Datum: head's centre X 0, lower edge Y 0, mirror face Z 0, driver toward +Z; mm.

- Back housing of a mirror monitor; carries all its contents. 30,000 a year, up to 80 C.
- Bezel: joint at Z -5.5, outline 250 x 105.5 from Y 6.5, plus a chin 184 wide down to Y 0; inner wall 2 inside.
- Mirror glass, 2 thick, back at Z -2; behind it a foam gasket, 1 thick when free, which this part and the LCD squeeze.
- LCD 165 x 100, centre Y 54.5, back at Z -6.15; four foam pads push it forward, 20 N in all.
- Main board 118 x 58, centre Y 55, back at Z -16; holes at ±55, ±25 from its centre.
- Key board 93 x 8.4, on edge at Y 10, Z -12.6; five keys below, pitch 16.
- Receiver, 3 diameter, at (-85.5, 5.3).
- Lead grommet, 10 diameter, at (100, 55).
- Steel stem anchor 40 x 52 x 3, inside the back at Y 53; 100 N hangs on the upper edge. Through the back pass the stem's spigot, 11 diameter, at the anchor's centre, and six M3 screws at (±15, ±10) and (0, ±20.5) from it.
- Two spring-loaded jaws at X ±38, 19 wide, 7.1 thick, travel 31; 50 N against their stops. Their springs clamp mirrors 60 to 72 tall against this part, 14 to 18 N a side; with the 100 N hand on the head as well, a fixed jaw takes up to 76 N.
- Two covers, 35 x 51 x 2.5, keep the jaws in their channels: on the back at X ±38, Y 44.5 to 95.5, each with two 2.2 x 8 screws at Y 60, 14 to either side of its centre.
- Back no deeper than Z -30, jaws apart.

One moulding has to locate boards, display, stem and clips, so I mould it in ABS with 2 mm walls, 1.5 mm ribs and draft. A bulge with sloping ends reaches Z -27.5 and gives the main board its depth.

- **Bezel:** a 1.2 mm tongue stands 0.15 mm inside the bezel's wall. Its eight barbs reach 0.7 mm into the wall, and their holding faces slope to take up scatter.
- **Hanging hand:** two upright spines beside the anchor and gussets behind the upper wall stiffen the edge that is pulled.
- **Fixed jaws:** these are hollow, 16 x 8 mm at the tip, to avoid sinks. 76 N at 18 mm from the root, on about 170 mm³, gives 8 MPa.
- **Sliding jaws:** each runs in a channel 7.5 mm deep, with posts for its springs and a 2 x 5 mm stop rib; 50 N shears that at 5 MPa.
- **Display pads:** they sit on ring-shaped posts, cored to keep the walls thin.

Vent slots above and below the stem let out the electronics' heat.

The part in FreeCAD (millimetres):

```python
"""Rear shell."""

import FreeCAD as App
import Part
from FreeCAD import Vector
from math import asin, cos, pi, radians, sin, tan

HEAD_L, HEAD_H, RIM_Y = 250, 112, 6.5
LOW_R, END_R, TOP_R = 25, 215, 24
SEAM = -5.5
SEAM_STEP = 0.3
BAND = 1.8
STEP = -16
BEVEL = 32
CHIN_L = 184
CHIN_H = 30
CHIN_R = 6
CHIN_FRONT = 1.2
EYE_AT = (-85.5, 5.3)
WALL, RIB, DRAFT, SKIN_DRAFT = 2, 1.5, 0.6, 1.5
BACK, POD_L, POD_H, POD_DRAFT, POD_RAMP = -27.5, 142, 104, 8, 38  # bulge for the electronics
TONGUE_GAP, TONGUE_T, TONGUE_TOP = 0.15, 1.2, -2.7
CATCH_W = 8
CATCH_Z = -4.3
BARB = 0.7
BARB_LAND = 0.55
CATCH_SIDES = (WALL, -1, (-80, -32, 32, 80)), (HEAD_H - WALL, 1, (-87, -32, 32, 87))  # the bezel's inner wall, the way out and the catches along it
SPINE_X, RIB_X, RIB_YS = 21, 58, (34, 78)  # ribs that brace the walls and back the glass
VENT_W, VENT_L, VENT_PITCH, VENT_COUNT, VENT_YS = 1.8, 7, 5, 7, (21, 88)
FLOOR = BACK + WALL
GLASS_T = 2
LCD_L, LCD_H, LCD_T, LCD_Y, LCD_PLAY = 165, 100, 3.5, 54.5, 0.1  # 7 inch TFT module
GASKET_T, LCD_PAD_T, LCD_PAD_W, SQUEEZE = 1, 3, 14, 0.35
LCD_PADS = [(x, y) for x in (-74, 74) for y in (24, 88)]
LCD_Z = -GLASS_T - GASKET_T * (1 - SQUEEZE)
LCD_BACK = LCD_Z - LCD_T
BOARD_H = 58
BOARD_T = 1.6
BOARD_Y = 55
BOARD_Z = -16
BOARD_HOLES = [(x, y) for x in (-55, 55) for y in (-25, 25)]
BOSS_D = 5
PILOT_D = 1.8
SCREW_L = 8
KEY_XS = [16 * k for k in range(-2, 3)]  # five keys under the chin
KEY_Z = -12.6
KEY_D = 5
STRIP_Y = 4.2
RECEIVER_D, RECEIVER_L, CRADLE_D, CRADLE_SLOT = 3, 3.5, 5.6, 2
KEY_BOARD_L = 93
KEY_BOARD_W = 8.4
KEY_BOARD_Y = 10
GUIDE_W, GUIDE_H, KEY_SCREWS = 3.4, 15, [(-32, 13.8), (32, 13.8)]  # slotted guides and clamp screws for the key board
GROMMET_AT = (100, 55)
GROMMET_D = 10
KEY_BOARD_BACK, KEY_BOARD_FRONT = KEY_Z - KEY_BOARD_W / 2, KEY_Z + KEY_BOARD_W / 2
JAW_XS, JAW_W, JAW_TOP, JAW_H, JAW_TIP = (-38, 38), 16, 104.5, 8, -49.5
SLIDE_PLAY = 0.25
SLIDE_LIFT = 0.2
CHANNEL_TOP, CHANNEL_FLOOR, STOP_Y, STOP_L, STOP_H = 95, -20, 16.5, 5, 3
SLIDER_W = 19
LANE_XS = (-3.9, 3.9)
POST_D = 4
POST_HIGH = 91.5
CLIP_WIRE = 0.6
CLIP_SPRING_D = 5.4
COVER_SCREW_X = 14
COVER_SCREW_Y = 60
COVER_SCREWS = [(x + side * COVER_SCREW_X, COVER_SCREW_Y) for x in JAW_XS for side in (-1, 1)]
BUMP = CHANNEL_FLOOR + WALL
CLIP_SPRING_Z = CHANNEL_FLOOR - SLIDE_LIFT - CLIP_SPRING_D / 2
CLIP_SPRING_XS = [x + lane for x in JAW_XS for lane in LANE_XS]
STEM_Y = 53
SPIGOT_D = 11
ANCHOR_RIB_YS = (-22, 0, 22)
PLATE_SCREWS = [(x, y) for x in (-15, 15) for y in (-10, 10)]
ANCHOR_SCREWS = [(0, -20.5), (0, 20.5)]  # keep the anchor when the stem is taken off
M3_CLEAR = 3.4


def rectangle(x, y, w, h, z, r=0):
    """A w x h rectangle at z, its corners rounded to r."""
    a, b = w / 2 - r, h / 2 - r
    corners = [Vector(x + i * a, y + j * b, z) for i, j in ((1, 1), (-1, 1), (-1, -1), (1, -1))]
    if not r:
        return Part.makePolygon(corners + corners[:1])
    edges = []
    for k, (i, j) in enumerate(((0, 1), (-1, 0), (0, -1), (1, 0))):
        out = Vector(i * r, j * r, 0)
        edges.append(Part.makeCircle(r, corners[k], Vector(0, 0, 1), 90 * k, 90 * (k + 1)))
        edges.append(Part.LineSegment(corners[k] + out, corners[(k + 1) % 4] + out).toShape())
    return Part.Wire(edges)


def block(x, y, w, h, z0, z1, r=0, draft=DRAFT):
    """A w x h block at z0 that narrows toward z1."""
    inset = abs(z1 - z0) * tan(radians(draft))
    foot = rectangle(x, y, w, h, z0, r)
    end = rectangle(x, y, w - 2 * inset, h - 2 * inset, z1, r - inset if r else 0)
    return Part.makeLoft([foot, end], True, True)


def post(x, y, d, z0, z1, draft=DRAFT):
    """A round post of diameter d at z0 that narrows toward z1."""
    h, foot, way = abs(z1 - z0), Vector(x, y, z0), Vector(0, 0, 1 if z1 > z0 else -1)
    if draft:
        return Part.makeCone(d / 2, d / 2 - h * tan(radians(draft)), h, foot, way)
    return Part.makeCylinder(d / 2, h, foot, way)


def prism(x, points, width):
    """A polygon of (y, z) points, extruded equally to both sides of x."""
    corners = [Vector(x - width / 2, y, z) for y, z in points]
    return Part.Face(Part.makePolygon(corners + corners[:1])).extrude(Vector(width, 0, 0))


def outline(inset, z):
    """The mirror's outline: straight above and below, three tangent arcs at each end."""
    low, end = (HEAD_L / 2 - LOW_R, RIM_Y + LOW_R), (HEAD_L / 2 - END_R, RIM_Y + LOW_R)
    lean = asin((HEAD_H - TOP_R - low[1]) / (END_R - TOP_R))
    top = (end[0] + (END_R - TOP_R) * cos(lean), end[1] + (END_R - TOP_R) * sin(lean))
    points = [(low[0], RIM_Y + inset)]
    for (x, y), r, start, stop in ((low, LOW_R, -pi / 2, 0), (end, END_R, 0, lean), (top, TOP_R, lean, pi / 2)):
        for angle in ((start + stop) / 2, stop):
            points.append((x + (r - inset) * cos(angle), y + (r - inset) * sin(angle)))
    curves = []
    here = Vector(-low[0], RIM_Y + inset, z)
    for side in (1, -1):
        run = [Vector(side * x, y, z) for x, y in points[::side]]
        curves.append(Part.LineSegment(here, run[0]))
        for first, middle, tip in zip(run[::2], run[1::2], run[2::2]):
            curves.append(Part.Arc(first, middle, tip))
        here = run[-1]
    return Part.Wire([curve.toShape() for curve in curves])


def slab(inset, z0, z1, draft=DRAFT):
    """The outline at z0, narrowing toward z1."""
    far = inset + abs(z1 - z0) * tan(radians(draft))
    return Part.makeLoft([outline(inset, z0), outline(far, z1)], True, True)


def chin(inset, z0, z1, draft=DRAFT):
    """The chin's outline at z0, narrowing toward z1; its upper part lies inside the mirror's."""
    return block(0, CHIN_H / 2, CHIN_L - 2 * inset, CHIN_H - 2 * inset, z0, z1, CHIN_R - inset, draft)


def shell_body(wall):
    """The shell's outside, or with a wall its inside."""
    # ramps at both ends
    end, run = POD_L / 2 - wall * tan(radians(POD_RAMP / 2)), -(BACK + wall) / tan(radians(POD_RAMP))
    corners = [(-end, BACK + wall), (end, BACK + wall), (end + run, 0), (-end - run, 0), (-end, BACK + wall)]
    ramps = Part.Face(Part.makePolygon([Vector(x, -HEAD_H, z) for x, z in corners])).extrude(Vector(0, 2 * HEAD_H, 0))
    pod = block(0, POD_H / 2, CHIN_L - 2 * wall, POD_H - 2 * wall, SEAM, BACK + wall, CHIN_R - wall, POD_DRAFT)
    pod = pod.common(ramps)
    pod = pod.makeFillet(2.5 - wall, [e for e in pod.Edges if e.BoundBox.ZMax < SEAM - 4])

    crease = SEAM - BAND + wall * tan(radians(BEVEL / 2))
    crease_inset = wall + SEAM_STEP + (SEAM - crease) * tan(radians(SKIN_DRAFT))
    body = slab(wall + SEAM_STEP, SEAM, crease, SKIN_DRAFT).fuse(slab(crease_inset, crease, STEP + wall, BEVEL))
    rings = [e for e in body.Edges if e.BoundBox.ZLength < 0.1 and e.CenterOfMass.z < SEAM - 1]
    body = body.makeFillet(3 - wall, rings).fuse(pod)

    grow = 2 * (STEP - JAW_TIP) * tan(radians(DRAFT)) - 2 * wall
    for x in JAW_XS:  # a hollow fixed jaw, and under it the sliding jaw's channel
        body = body.fuse(block(x, JAW_TOP - JAW_H / 2, JAW_W + grow, JAW_H + grow, STEP + WALL + 0.5, JAW_TIP + wall, 0.6))
        width, top = SLIDER_W + 2 * (SLIDE_PLAY + wall) + 0.2, CHANNEL_TOP + 0.1 + wall
        body = body.cut(block(x, top - HEAD_H / 2, width, HEAD_H, BACK - 1, CHANNEL_FLOOR + wall))
    return body


cavity = shell_body(WALL)


def rib(x, y0, y1, top):
    """An upright rib on the shell's floor."""
    return block(x, (y0 + y1) / 2, RIB, y1 - y0, FLOOR, top)


def shell_ribs():
    """Bosses, posts and ribs inside the shell."""
    pad_seat, eye_seat = LCD_BACK - LCD_PAD_T * (1 - SQUEEZE), CHIN_FRONT - WALL - RECEIVER_L
    lcd_end, lcd_low, lcd_high = LCD_L / 2 + LCD_PLAY, LCD_Y - LCD_H / 2 - LCD_PLAY, LCD_Y + LCD_H / 2 + LCD_PLAY
    bosses = [post(x, BOARD_Y + y, BOSS_D, FLOOR, BOARD_Z) for x, y in BOARD_HOLES]
    ribs = bosses[0].fuse(bosses[1:])
    ribs = ribs.cut([post(x, BOARD_Y + y, PILOT_D, BOARD_Z, FLOOR) for x, y in BOARD_HOLES])
    ribs = ribs.fuse([post(x, y, BOSS_D, FLOOR, BUMP + 0.6) for x, y in COVER_SCREWS])
    ribs = ribs.fuse([post(x, y, BOSS_D, BUMP, KEY_BOARD_FRONT) for x, y in KEY_SCREWS])
    ribs = ribs.cut([post(x, y, PILOT_D, KEY_BOARD_FRONT, BUMP) for x, y in KEY_SCREWS])
    ribs = ribs.fuse([post(x, y, LCD_PAD_W - 1, FLOOR, pad_seat) for x, y in LCD_PADS])
    ribs = ribs.cut([post(x, y, LCD_PAD_W - 1 - 2 * RIB, pad_seat, FLOOR) for x, y in LCD_PADS])
    for side in (-1, 1):
        # from the LCD's edges out to the walls: they locate it, and back the glass
        ribs = ribs.fuse([block(side * (lcd_end + HEAD_L / 2) / 2, y, HEAD_L / 2 - lcd_end, RIB, FLOOR, TONGUE_TOP) for y in RIB_YS])
        ribs = ribs.fuse(rib(side * RIB_X, 0, lcd_low, LCD_Z - 0.5))
        ribs = ribs.fuse([rib(side * x, lcd_high, HEAD_H, TONGUE_TOP) for x in (SPINE_X, RIB_X)])
        # a spine beside the anchor, tied to the channel, and gussets behind the upper wall
        ribs = ribs.fuse(rib(side * SPINE_X, 0, HEAD_H, BOARD_Z - 1))
        ribs = ribs.fuse([block(side * (SPINE_X + 4), STEM_Y + y, 8, RIB, FLOOR, BUMP - 0.5) for y in ANCHOR_RIB_YS])
        ribs = ribs.fuse([rib(side * x, BOARD_Y + BOARD_H / 2 + 1, HEAD_H, LCD_BACK - 0.8) for x in (SPINE_X, RIB_X)])
        # a guide and a backing rib for the key board, and a ledge for the key strip
        ribs = ribs.fuse(block(side * (KEY_BOARD_L / 2 - 0.1), GUIDE_H / 2, GUIDE_W, GUIDE_H, BUMP, KEY_BOARD_FRONT - 0.6))
        ribs = ribs.cut(block(side * SPINE_X, KEY_BOARD_Y / 2, 2 * RIB, KEY_BOARD_Y + 2, 0, BUMP))
        ribs = ribs.fuse(rib(side * SPINE_X, KEY_BOARD_Y + 1, BOARD_Y - BOARD_H / 2 - 1, KEY_BOARD_FRONT - 0.6))
        ribs = ribs.fuse(block(side * (KEY_BOARD_L / 2 - 2.5), STRIP_Y / 2, GUIDE_W, STRIP_Y, BUMP, KEY_BOARD_FRONT))
    ribs = ribs.cut(block(0, KEY_BOARD_Y + BOARD_T / 2, KEY_BOARD_L + 0.6, BOARD_T + 0.2, KEY_BOARD_FRONT, KEY_BOARD_BACK - 0.5))
    # the infrared receiver's cradle, slotted for its wires
    ribs = ribs.fuse(post(*EYE_AT, CRADLE_D, STEP, CHIN_FRONT - WALL - 0.6))
    ribs = ribs.cut(post(*EYE_AT, RECEIVER_D + 0.2, eye_seat + RECEIVER_L, eye_seat))
    ribs = ribs.cut(block(EYE_AT[0], EYE_AT[1] + 1.6, CRADLE_SLOT, CRADLE_D, 0, STEP))
    return ribs.common(cavity.fuse(slab(WALL + 0.5, SEAM, 0)).fuse(chin(WALL + 0.5, SEAM, 0)))


def shell_tongue():
    """Locates the bezel, backs the gasket and carries the catches."""
    outer, inner = WALL + TONGUE_GAP, WALL + TONGUE_GAP + TONGUE_T
    tongue = cavity.fuse(slab(outer, SEAM, TONGUE_TOP, SKIN_DRAFT))
    tongue = tongue.fuse(chin(outer, SEAM, TONGUE_TOP, SKIN_DRAFT))
    tongue = tongue.cut(slab(inner, TONGUE_TOP, JAW_TIP))
    tongue = tongue.cut(chin(inner, TONGUE_TOP, JAW_TIP))
    for y, way, xs in CATCH_SIDES:  # a barb's holding face slopes, to take up the mouldings' scatter
        root, tip = y - way * (TONGUE_GAP + 0.1), y + way * BARB
        barb = [(root, CATCH_Z - 0.05), (tip, CATCH_Z + 0.15), (tip, CATCH_Z + BARB_LAND), (root, TONGUE_TOP)]
        tongue = tongue.fuse([prism(x, barb, CATCH_W) for x in xs])
    return tongue


def spring_post(x, y, root, tip, way):
    """A post for a spring's eye, tied to the wall behind it by a web that ends under the wire."""
    web = CLIP_SPRING_Z + (CLIP_WIRE if root > tip else -CLIP_WIRE)
    return post(x, y, POST_D, root, tip).fuse(block(x, y + way * POST_D / 2, WALL, POST_D, root, web))


def vent(x, y):
    """An upright slot through the shell's back."""
    r, half = VENT_W / 2, (VENT_L - VENT_W) / 2
    a, b = Vector(x + r, y - half, BACK), Vector(x + r, y + half, BACK)
    c, d = Vector(x - r, y + half, BACK), Vector(x - r, y - half, BACK)
    curves = [
        Part.LineSegment(a, b),
        Part.Arc(b, Vector(x, y + half + r, BACK), c),
        Part.LineSegment(c, d),
        Part.Arc(d, Vector(x, y - half - r, BACK), a),
    ]
    return Part.Face(Part.Wire([curve.toShape() for curve in curves])).extrude(Vector(0, 0, WALL))


shell = shell_body(0).cut(cavity)
shell = shell.fuse(shell_ribs())
shell = shell.fuse(shell_tongue())
shell = shell.fuse([spring_post(x, POST_HIGH, CHANNEL_FLOOR, BACK + 0.1, 1) for x in CLIP_SPRING_XS])
shell = shell.fuse([block(x, STOP_Y, WALL, STOP_L, CHANNEL_FLOOR, CHANNEL_FLOOR - STOP_H) for x in JAW_XS])  # the jaws' stops
shell = shell.cut([post(x, y, PILOT_D, BACK, BACK + SCREW_L + 0.8) for x, y in COVER_SCREWS])
shell = shell.cut([Part.makeCylinder(KEY_D / 2 + 0.4, STRIP_Y, Vector(x, 0, KEY_Z), Vector(0, 1, 0)) for x in KEY_XS])
shell = shell.cut(post(*GROMMET_AT, GROMMET_D, STEP, STEP + WALL, 0))

# holes for stem and air
shell = shell.cut(Part.makeCylinder(SPIGOT_D / 2 + 0.4, WALL, Vector(0, STEM_Y, BACK)))
shell = shell.cut([Part.makeCylinder(M3_CLEAR / 2, WALL, Vector(x, STEM_Y + y, BACK)) for x, y in PLATE_SCREWS + ANCHOR_SCREWS])
for y in VENT_YS:
    shell = shell.cut([vent((k - (VENT_COUNT - 1) / 2) * VENT_PITCH, y) for k in range(VENT_COUNT)])

result = shell.removeSplitter()
Part.show(result)
```
